Nine M8 screw heads hold a robot's elbow joint and lie in 17 mm wells on a 78 mm circle, with a 12 mm way to a grease plug 24 mm from the centre; a cover must keep dust out of all of them and come off whenever the grease is changed. It rests on a round cast floor that is flat to 106 mm diameter and has three M4 threads on a 44 mm circle, carries no load, and is needed 1,200 times a year.

The wells reach out to 39 + 8.5 = 47.5 mm from the centre, and the floor is flat to 53 mm. A disc of 104 mm diameter fits between the two. It overlaps the wells by 4.5 mm and stays 1 mm clear of the corner radius.

Nothing presses on it, so flat 1.5 mm sheet steel is enough, laser cut in one pass with no bends. Three 4.5 mm holes match the threads. They sit well inside the screw circle, so the rim is plain all round and three screws free the whole cover.

The part in CadQuery (millimetres):

```python
"""Upper lid."""

import cadquery as cq

CLEAR = {3: 3.4, 4: 4.5, 5: 5.5, 6: 6.6, 8: 9, 10: 11, 16: 18}
LID = 104
LID_THICK, LID_PCD = 1.5, 44

lid = (
    cq.Workplane("XY")
    .circle(LID / 2)
    .polarArray(LID_PCD / 2, 0, 360, 3)
    .circle(CLEAR[4] / 2)
    .extrude(LID_THICK)
)

result = lid
```
